Right half of a toy snail's hollow body, which is also its gearbox. Datum: front axle centre on the seam; X tailward, Y up, S rightward, mm.

- Left half: pins for 3.6 bores, to S 2.8, at (−17.8, 25.1) and (41, −0.5).
- Turning 2.0 axles at (0, 0) and (28, 0); flanges at S 1.2, wheel sleeves from S 11.2.
- Fixed 1.5 shafts to S 9 at (−11.8, 16.1) and (−8, 8.3); gears from S 4.35 and 0.35.
- Fixed 2.0 shaft to S 4 at (14, 9); gear from S 2.1.
- Motor 6 × 12, axis at S 1, front at (−1.5, 18.7), rising 14° tailward. Two 0.6 leads; tugs must not reach it.
- Shell socket: 4.2 bore, S 7 to 10.1, at (14, 9), 25 N down.
- Feeler's 1.84 loop at (−23.6, 28.2), S 3.5, leaving at 109°.
- Rear axle: 18 N up.
- Gears visible. 100,000 yearly.

One piece has to locate three fixed shafts, two axles and a motor, and show them, so I mould it in clear ABS with 1.2 mm walls and 1 degree of draft. Every bearing is a boss on the wall, so all positions come from one tool.

Axle holes are 2.2 mm, which leaves 0.2 mm to run. The axle bosses end at S 1.35, 0.15 mm from the flanges. Spot faces cut the curved wall square where the axles leave it. Fixed shafts sit in holes 0.04 mm over size.

The motor is pressed into a 5.92 mm slot that opens at the seam. Two jaws on its housing, 1.1 mm apart, pinch both leads, so a tug stops there.

The shell's stud is hollowed from outside, leaving 1.2 mm behind the short shaft's seat. The feeler's peg has a shoulder at S 3.65, and a 1.2 mm slit in the head lets the wire out.

The part in FreeCAD (millimetres):

```python
"""Right body. Origin, X and Y are the brief's, but Z points to the snail's left, so the finished part lies at Z = -S.
The functions draw it mirrored, lying like the left half, with Z = S; the last step mirrors it back."""

import math
import FreeCAD as App
import Part
from FreeCAD import Vector


def polar(length, angle):
    return Vector(length * math.cos(math.radians(angle)), length * math.sin(math.radians(angle)), 0)


WALL, RIB, DRAFT, LEAD_IN, LAND = 1.2, 1.0, 1.0, 0.3, 2.8
SLOPE = math.tan(math.radians(DRAFT))
MOTOR_PRESS = 0.08
SLIP = 0.1
PLAY = 0.2
END_PLAY = 0.1
SIDE_PLAY = 0.15
SEAT_SLIP = 0.04
CRUSH, CREST_H, CREST_L, CREST_RAMP, CREST_FLANK, RIB_ANGLES = 0.2, 0.4, 2.0, 0.6, 0.6, (30, 150, 270)
MODULE = 0.45
PINION_TEETH = 7
WHEEL_TEETH = 32
AXLE_TEETH = 19
BIG_TEETH = 55
STACK_Z = -0.35
FACE_DROP = 3.35
AXLE_GEAR_T = 2.6
GEAR_HUB_T = 2.4
GEAR_Z = 4.6
BIG_HUB_L = 6.7  # keeps the rim from wobbling
AXLE_D = 2.0
MEDIUM_D = 1.5
MEDIUM_L = 18.0
SHORT_D = 2.0
SHORT_L = 12.5
SHORT_Z = 2.25
FLANGE_T = 0.8
FLANGE_Z = GEAR_Z - AXLE_GEAR_T - GEAR_HUB_T
WHEELBASE, NECK_ANGLE, LOWER_ANGLE, UPPER_ANGLE, MOTOR_ANGLE = 28.0, 120, 134, 116, 14
FRONT = Vector(0, 0, 0)
REAR = Vector(WHEELBASE, 0, 0)
NECK = polar(11, 135)
LOWER = polar(MODULE * (WHEEL_TEETH + AXLE_TEETH) / 2, LOWER_ANGLE)
UPPER = LOWER + polar(MODULE * (WHEEL_TEETH + PINION_TEETH) / 2, UPPER_ANGLE)
IDLER_REACH = MODULE * (BIG_TEETH + AXLE_TEETH) / 2
IDLER_ANGLE = math.degrees(math.acos(WHEELBASE / 2 / IDLER_REACH))
IDLER = polar(IDLER_REACH, IDLER_ANGLE)
MOTOR_D = 6.0
MOTOR_L = 12.0
MOTOR_AT = 10.6
MOTOR_Z = -1.0
MOTOR_SHAFT_D = 0.8
LEAD_D = 0.6
LEAD_HOLE_D = 3.8
FACE_Z = MOTOR_Z - FACE_DROP
NECK_R, TAIL_R, BELLY_R, BACK_R, BELLY_DROP = 10.6, 5.6, 16.0, 28.0, 9.0
HEAD, TAIL = NECK + polar(23.3, NECK_ANGLE), Vector(43.2, -0.4, 0)
HEAD_POST, TAIL_POST = NECK + polar(20, NECK_ANGLE), Vector(41, -0.5, 0)
BELLY_KNEE = Vector(30, -7.7, 0)
RAMP_AT, RAMP_ANGLE, RAMP_L, RAMP_W, RAMP_DEPTH, RAMP_FLARE = Vector(29.4, 1.5, 0), 27, 11.0, 6.3, 4.0, 1.8
TAPER_FROM, TAPER_LAG, BELLY_FULLNESS, SEAM_OFFSET = 0.2, 2.2, 2.5, 0.3
TOWER_W, TOWER_H, TOWER_L, TOWER_BEVEL, TOWER_FOOT = 6.7, 4.3, 24.0, 3.6, Vector(21.5, 9, 0)
SOCKET_D = 5.6
SPIGOT_D = 3.6
SPIGOT_L = 2.8
SHAFT_BOSS_D = 3.2
AXLE_BOSS_D = 4.8
STUD_D = 4.2
STUD_TOP = 9.8
CRADLES = (13.5, 20.0)
CLIP_AT, CLIP_UP, CLIP_L, CLIP_TOP, LEAD_Z, LEAD_GRIP = 20.5, -0.6, 2.0, 10.3, 8.5, 1.1
SPOT_D, SPOT_FACES = 3.4, (9.8, 7.1)
PEG, PEG_D, PEG_ROOT_D, SLIT_FROM, SLIT_TO, SLIT_W = Vector(-23.6, 28.2, 0), 2.0, 2.7, 2.8, 6.5, 1.2
WIRE_D = 0.3
ANTENNA_ANGLE = 109
LOOP_Z = 3.5


def half_space(at, way):
    """A big block on the side of a plane to which way points."""
    block = Part.makeBox(200, 200, 100, Vector(-100, -100, 0))
    return block.transformed(App.Placement(at, App.Rotation(Vector(0, 0, 1), way)).toMatrix())


def turned(at, profile):
    """A solid of revolution along Z from points (radius, height)."""
    points = [Vector(r, 0, z) for r, z in profile]
    face = Part.Face(Part.makePolygon(points + points[:1]))
    return face.revolve(Vector(0, 0, 0), Vector(0, 0, 1), 360).translated(at)


def boss(at, d, root, tip):
    """A round boss along Z, d across at its tip, drafted toward its root."""
    height = abs(root - tip)
    return Part.makeCone(d / 2, d / 2 + height * SLOPE, height, at + Vector(0, 0, tip), Vector(0, 0, root - tip))


def spigot(at, d, root, tip):
    """A pin along Z, d across at its root and drafted from there to a lead-in at its tip."""
    end = d / 2 - abs(tip - root) * SLOPE
    return turned(at, [(0, root), (d / 2, root), (end, tip - math.copysign(LEAD_IN, tip - root)), (end - LEAD_IN / 2, tip), (0, tip)])


def crush_ribs(crests, root, tip):
    """Pointed ribs along Z, ramped at the tip, that pressing flattens; each crest has a place and the angle that it faces."""
    knee = tip - math.copysign(CREST_RAMP, tip - root)
    wires = []
    for level, height in ((root, CREST_H + abs(knee - root) * SLOPE), (knee, CREST_H), (tip, CREST_H / 8)):
        points = [Vector(height - CREST_H, 0, level), Vector(-CREST_H, CREST_FLANK * height, level), Vector(-CREST_H, -CREST_FLANK * height, level)]
        wires.append(Part.makePolygon(points + points[:1]))
    one = Part.makeLoft(wires, True, True)
    return [one.rotated(Vector(0, 0, 0), Vector(0, 0, 1), angle).translated(at) for at, angle in crests]


def plug(at, d, root, tip, ribbed):
    """A spigot that slides in a hole d across. Only three crush ribs at its root grip, with about 12 N, which leaves about 10 MPa in the socket."""
    ribs = crush_ribs([(at + polar((d + CRUSH) / 2, angle), angle) for angle in RIB_ANGLES], root, root + math.copysign(ribbed, tip - root))
    return spigot(at, d - SLIP, root, tip).fuse(ribs).removeSplitter()


def bore(at, d, mouth, floor):
    """The room of a straight hole along Z with a lead-in at its mouth."""
    return turned(at, [(0, mouth), (d / 2 + LEAD_IN / 2, mouth), (d / 2, mouth + math.copysign(LEAD_IN, floor - mouth)), (d / 2, floor), (0, floor)])


def shaft_hole(at, d, mouth, floor):
    """The room for a shaft along Z: a straight land at the floor, drafted from there to a lead-in at the mouth."""
    way, land = math.copysign(1, floor - mouth), min(LAND, abs(floor - mouth) - LEAD_IN - 0.1)
    wide = d / 2 + (abs(floor - mouth) - land - LEAD_IN) * SLOPE
    return turned(at, [(0, mouth), (wide + LEAD_IN / 2, mouth), (wide, mouth + way * LEAD_IN), (d / 2, floor - way * land), (d / 2, floor), (0, floor)])


def rib(at, angle, length, root, tip, width=RIB):
    """A straight rib, drafted from its tip to its root along Z."""
    wires = []
    for level in (tip, root):
        grow = abs(level - tip) * SLOPE
        x, y = length / 2 + grow, width / 2 + grow
        points = [at + polar(i * x, angle) + polar(j * y, angle + 90) + Vector(0, 0, level) for i, j in ((-1, -1), (1, -1), (1, 1), (-1, 1))]
        wires.append(Part.makePolygon(points + points[:1]))
    return Part.makeLoft(wires, True, True)


def slot(at, reach, across, d):
    """The outline of a slot d wide; reach leads from its middle to the centre of one end."""
    a, b, side, end = at - reach, at + reach, across * (d / 2), Vector(reach).normalize() * (d / 2)
    return Part.Wire([
        Part.makeLine(a - side, b - side),
        Part.Arc(b - side, b + end, b + side).toShape(),
        Part.makeLine(b + side, a + side),
        Part.Arc(a + side, a - end, a - side).toShape()])


def on_motor(along, up=0.0):
    return UPPER + polar(along, MOTOR_ANGLE) + polar(up, MOTOR_ANGLE + 90)


def corner_arc(before, at, after, radius):
    """The arc that rounds the corner at a point between two others."""
    u, v = (at - before).normalize(), (after - at).normalize()
    turn = u.getAngle(v)
    reach = radius * math.tan(turn / 2)
    middle = at + (v - u).normalize() * (radius / math.cos(turn / 2) - radius)
    return Part.Arc(at - u * reach, middle, at + v * reach).toShape()


def rounded_line(points, radius):
    """The edges of an open polyline with rounded corners, in order."""
    edges, last = [], points[0]
    for before, at, after in zip(points, points[1:], points[2:]):
        arc = corner_arc(before, at, after, radius)
        edges += [Part.makeLine(last, arc.valueAt(arc.FirstParameter)), arc]
        last = arc.valueAt(arc.LastParameter)
    return edges + [Part.makeLine(last, points[-1])]


def rounded_polygon(corners, inset, radius, lean, level):
    """A counterclockwise polygon, inset and rounded, then inset once more by lean with its arcs."""
    points, radii, edges = [], [], []
    count = len(corners)
    for i, at in enumerate(corners):
        u, v = (at - corners[i - 1]).normalize(), (corners[(i + 1) % count] - at).normalize()
        turn = u.cross(v).z
        points.append(at + (v - u) * ((inset + lean) / turn) + Vector(0, 0, level))
        radii.append(radius - math.copysign(lean, turn))
    arcs = [corner_arc(points[i - 1], points[i], points[(i + 1) % count], radii[i]) for i in range(count)]
    for i, arc in enumerate(arcs):
        last = arcs[i - 1]
        edges += [Part.makeLine(last.valueAt(last.LastParameter), arc.valueAt(arc.FirstParameter)), arc]
    return Part.Wire(edges)


def point_along(edges, t):
    """The point at the fraction t of the length of a line of edges."""
    rest = t * sum(edge.Length for edge in edges)
    for edge in edges:
        if rest < edge.Length:
            return edge.valueAt(edge.getParameterByLength(rest))
        rest -= edge.Length
    return edges[-1].valueAt(edges[-1].LastParameter)


def outlines(inset):
    """The belly line and the back line of the body at the seam, from head to tail."""
    down, lines = polar(-1, NECK_ANGLE), []
    knee = [BELLY_KNEE + Vector(0, inset, 0)]
    for way, level, radius, more in ((1, inset - BELLY_DROP, BELLY_R - inset, knee), (-1, TAIL.y + TAIL_R - inset, BACK_R + inset, [])):
        start = HEAD + polar(NECK_R - inset, NECK_ANGLE + 90 * way)
        points = [start, start + down * ((level - start.y) / down.y), *more, TAIL - Vector(0, way * (TAIL_R - inset), 0)]
        lines.append(rounded_line(points, radius))
    return lines


def smooth_arch(points, rise):
    """A cubic spline through evenly timed points that starts along rise and ends against it."""
    last = len(points) - 1
    slopes = [rise] + [Vector(0, 0, 0)] * (last - 1) + [rise * -1]
    for _ in range(40):
        for i in range(1, last):
            slopes[i] = ((points[i + 1] - points[i - 1]) * 3 - slopes[i - 1] - slopes[i + 1]) * 0.25
    ahead = [p + s * (1 / 3) for p, s in zip(points, slopes)]
    behind = [p - s * (1 / 3) for p, s in zip(points, slopes)]
    poles = [points[0], ahead[0]] + [ahead[i] * 2 - behind[i + 1] for i in range(1, last)] + [behind[last], points[last]]
    curve = Part.BSplineCurve()
    curve.buildFromPolesMultsKnots(poles, [4] + [1] * (last - 1) + [4], [float(i) for i in range(last + 1)], False, 3)
    return curve.toShape()


def section(belly, back, half, fullness):
    """Half a section of the body, arched from a point of the belly to one of the back; a fullness of 2 is an ellipse, None a circle."""
    middle, across, points, power = (belly + back) * 0.5 - Vector(0, 0, SEAM_OFFSET), (belly - back) * 0.5, [], fullness or 2
    for angle in range(0, 181, 15):
        way = polar(1, angle)
        way = way * (1 / (abs(way.x) ** power + abs(way.y) ** power) ** (1 / power))
        points.append(middle + across * way.x + Vector(0, 0, half * way.y))
    rise = Vector(0, 0, half * math.radians(15))
    arch = smooth_arch(points, rise) if fullness else Part.Arc(*points[::6]).toShape()
    return Part.Wire([arch, Part.makeLine(points[-1], points[0])])


def body_skin(inset, floor=0.0):
    """Head, neck, belly and tail as one loft with a dome at each end, inset under the outside."""
    belly, back = outlines(inset)
    head_r, tail_r, sections, steps = NECK_R - inset, TAIL_R - inset, [], 16
    for k in range(steps + 1):
        t = k / steps
        run = max(0, (t - TAPER_FROM) / (1 - TAPER_FROM))
        half = head_r - (NECK_R - TAIL_R) * math.sin(run**TAPER_LAG * math.pi / 2) ** 2
        fullness = 2 + (BELLY_FULLNESS - 2) * math.sin(math.pi * t**2.5) ** 2
        sections.append(section(point_along(belly, t), point_along(back, t), half, fullness if 0 < k < steps else None))
    trunk = Part.makeLoft(sections, True, False, False, 8)
    domes = []
    for centre, radius, way in ((HEAD, head_r, NECK_ANGLE), (TAIL, tail_r, 0)):
        dome = Part.makeSphere(radius, Vector(0, 0, 0), Vector(0, 0, 1), 0, 90, 180)
        domes.append(dome.rotated(Vector(0, 0, 0), Vector(0, 0, 1), way - 90).translated(centre - Vector(0, 0, SEAM_OFFSET)))
    faces = [face for solid in (trunk, *domes) for face in solid.Faces
             if not isinstance(face.Surface, Part.Plane) or abs(face.normalAt(0, 0).z) > 0.5]
    skin = Part.makeCompound(faces)
    skin.sewShape()
    return Part.makeSolid(skin).common(half_space(Vector(0, 0, floor), Vector(0, 0, 1)))


def tower(inset, floor=0.0):
    """The motor housing that rises from the back into the shell, inset under the outside."""
    corners = [on_motor(3, TOWER_H), FRONT, Vector(TOWER_FOOT.x, 0, 0), TOWER_FOOT, on_motor(TOWER_L, -TOWER_H), on_motor(TOWER_L, TOWER_H)]
    height = TOWER_W - inset - floor
    housing = Part.makeLoft([
        rounded_polygon(corners, inset, 1.5 - inset, 0.0, floor),
        rounded_polygon(corners, inset, 1.5 - inset, height * SLOPE, floor + height)], True, True)
    bevel = (polar(1, MOTOR_ANGLE + 90) + Vector(0, 0, 1)).normalize()
    at = on_motor(0, TOWER_H - TOWER_BEVEL) + Vector(0, 0, TOWER_W) - bevel * inset
    return housing.common(half_space(at, bevel * -1))


def ramp():
    """The blend in which the tail's back rises to the shell's rim: the end of a leaning oval cone."""
    along, up = polar(1, RAMP_ANGLE), polar(1, RAMP_ANGLE + 90)
    top = RAMP_AT - Vector(0, 0, SEAM_OFFSET)
    ovals = []
    for depth in (-LEAD_IN, RAMP_DEPTH):
        centre = top - up * depth
        oval = Part.Ellipse(centre - along * (RAMP_L + RAMP_FLARE * depth / RAMP_DEPTH), centre + Vector(0, 0, RAMP_W), centre)
        ovals.append(Part.Wire([oval.toShape()]))
    cone = Part.makeLoft(ovals, True, True)
    cone = cone.common(half_space(top, (up + Vector(0, 0, SLOPE)) * -1))
    cone = cone.common(half_space(REAR, Vector(1, 0, 0)))
    return cone.common(half_space(Vector(0, 0, 0), Vector(0, 0, 1)))


def body_midwall():
    """All that lies inside the middle of a body half's wall, and under its seam."""
    under = Part.makeBox(160, 160, 20, Vector(-80, -80, -20))
    return body_skin(WALL / 2).fuse([tower(WALL / 2), under]).removeSplitter()


def antenna_slit():
    at = PEG + polar((SLIT_FROM + SLIT_TO) / 2, ANTENNA_ANGLE) - Vector(0, 0, END_PLAY)
    reach, across = polar((SLIT_TO - SLIT_FROM - SLIT_W) / 2, ANTENNA_ANGLE), polar(1, ANTENNA_ANGLE + 90)
    return Part.makeLoft([
        slot(at, reach, across, SLIT_W),
        slot(at + Vector(0, 0, NECK_R), reach, across, SLIT_W - 2 * NECK_R * SLOPE)], True, True)


def motor_seat():
    """The room of the motor, of its shaft through the front wall, and of its leads through the end wall.
    The right half grips the motor between straight flanks."""
    centre = on_motor(MOTOR_AT) - Vector(0, 0, MOTOR_Z + MOTOR_D / 2)
    seat = []
    for d, length in ((MOTOR_D - MOTOR_PRESS, MOTOR_L), (2 * (MOTOR_SHAFT_D + PLAY), -2), (LEAD_HOLE_D, MOTOR_L + 2)):
        outline = slot(centre, Vector(0, 0, MOTOR_D / 2), polar(1, MOTOR_ANGLE + 90), d)
        seat.append(Part.Face(outline).extrude(polar(length, MOTOR_ANGLE)))
    return seat


def lead_clip():
    """Two jaws on the motor housing's right side. They pinch both leads, so that no pull reaches the motor, and the shell closes over them."""
    at = on_motor(CLIP_AT, CLIP_UP)
    clip = rib(at, MOTOR_ANGLE, LEAD_GRIP + 2 * RIB + SLIP, TOWER_W - WALL / 2, CLIP_TOP, CLIP_L)
    clip = clip.cut(rib(at, MOTOR_ANGLE, LEAD_GRIP, CLIP_TOP + LEAD_D / 2, LEAD_Z - LEAD_D / 2, 2 * CLIP_L))
    top = at + Vector(0, 0, CLIP_TOP)
    return clip.makeChamfer(LEAD_IN, [e for e in clip.Edges if (e.CenterOfMass - top).Length < LEAD_GRIP])


def clipped(fittings, room):
    """Bosses and ribs, cut off in the middle of the wall that they stand on."""
    return [fitting.common(room) for fitting in fittings]


def body_half(fittings):
    """A hollow half with stud, antenna peg and slit, motor cradle, and the given bosses and ribs."""
    cradle = [rib(on_motor(along, -0.1), MOTOR_ANGLE + 90, 2 * TOWER_H - 0.6, TOWER_W, 0) for along in (MOTOR_AT - RIB / 2 - 2 * END_PLAY, *CRADLES)]
    # An antenna's loop stops on the peg's shoulder, and the two halves' pegs all but meet, so that it can't slide off
    seat = LOOP_Z + WIRE_D / 2
    peg = [boss(PEG, PEG_ROOT_D, NECK_R, seat), spigot(PEG, PEG_D, seat, END_PLAY)]
    half = body_skin(0).fuse([tower(0), ramp()]).removeSplitter()
    half = half.cut([body_skin(WALL, -END_PLAY), tower(WALL, -END_PLAY)])
    half = half.fuse(plug(IDLER, STUD_D, TOWER_W - WALL / 2, STUD_TOP, CREST_L + WALL / 2))  # shut in between the shell's halves
    half = half.fuse(clipped([*fittings, *cradle, *peg], body_midwall())).removeSplitter()
    return half.cut([antenna_slit(), *motor_seat()])


def spot_faces():
    return [boss(at, SPOT_D, NECK_R + 1, level) for at, level in AXLE_HOLES]


JOINING_POSTS = ((HEAD_POST, NECK_R - WALL - 0.6), (TAIL_POST, TAIL_R - WALL - 0.6))  # with the depth of their hollows
AXLE_HOLES = tuple(zip((FRONT, REAR), SPOT_FACES))  # with the hole's end


def back_wall(bed):
    """A drafted wall along the bend of the back, up to the motor's bed."""
    bend = outlines(WALL)[1][1].Curve
    first = NECK_ANGLE + 90
    span = 270 - first
    wires = []
    for level in (0, TOWER_W):
        grow, sides = level * SLOPE, []
        for radius in (bend.Radius - RIB / 2 - grow, bend.Radius + RIB / 2 + grow):
            lean = math.degrees(math.asin(grow / radius))
            start, end = first + 0.1 * span - lean, first + 0.97 * span + lean
            sides.append([bend.Center + polar(radius, angle) + Vector(0, 0, level) for angle in (start, (start + end) / 2, end)])
        inner, outer = sides
        wires.append(Part.Wire([
            Part.Arc(*inner).toShape(),
            Part.makeLine(inner[2], outer[2]),
            Part.Arc(outer[2], outer[1], outer[0]).toShape(),
            Part.makeLine(outer[0], inner[0])]))
    return Part.makeLoft(wires, True, True).common(half_space(on_motor(0, bed), polar(-1, MOTOR_ANGLE + 90)))


def right_body_mirrored():
    """The right half, lying like the left one."""
    shafts = ((UPPER, END_PLAY - FACE_Z), (LOWER, SIDE_PLAY - STACK_Z))
    axle_tip, idler_tip, bed = FLANGE_T + SIDE_PLAY - FLANGE_Z, BIG_HUB_L + SIDE_PLAY - GEAR_Z, RIB / 2 - TOWER_H
    right = body_half([
        *(boss(at, SHAFT_BOSS_D, NECK_R, tip) for at, tip in shafts),
        *(boss(at, AXLE_BOSS_D, NECK_R, axle_tip) for at in (FRONT, REAR)),
        *(boss(at, SOCKET_D, NECK_R, 0) for at, _ in JOINING_POSTS),
        boss(IDLER, STUD_D - 0.2, TOWER_W, idler_tip),
        rib(HEAD_POST, NECK_ANGLE + 90, 2 * NECK_R, NECK_R, 0.5),
        rib(on_motor((MOTOR_AT + TOWER_L - 1) / 2, bed), MOTOR_ANGLE, TOWER_L - MOTOR_AT, TOWER_W, 0),
        back_wall(bed)])
    right = right.fuse(lead_clip()).removeSplitter()
    right = right.cut([bore(at, SPIGOT_D, 0, SPIGOT_L + PLAY) for at, _ in JOINING_POSTS])
    right = right.cut([boss(at, SPIGOT_D - 0.5, SPIGOT_L, depth) for at, depth in JOINING_POSTS])
    right = right.cut([shaft_hole(at, MEDIUM_D + SEAT_SLIP, tip, MEDIUM_L / 2) for at, tip in shafts])
    right = right.cut(spot_faces())
    right = right.cut([shaft_hole(at, AXLE_D + PLAY, axle_tip, end) for at, end in AXLE_HOLES])
    right = right.cut(shaft_hole(IDLER, SHORT_D + SEAT_SLIP, idler_tip, SHORT_L / 2 - SHORT_Z))
    return right.cut(stud_core())


def stud_core():
    """The hollow of the right half's stud, open to the outside."""
    return boss(IDLER, SHORT_D - 0.2, STUD_TOP + 1, SHORT_L / 2 - SHORT_Z + WALL)


result = right_body_mirrored().mirror(Vector(0, 0, 0), Vector(0, 0, 1))
Part.show(result)
```
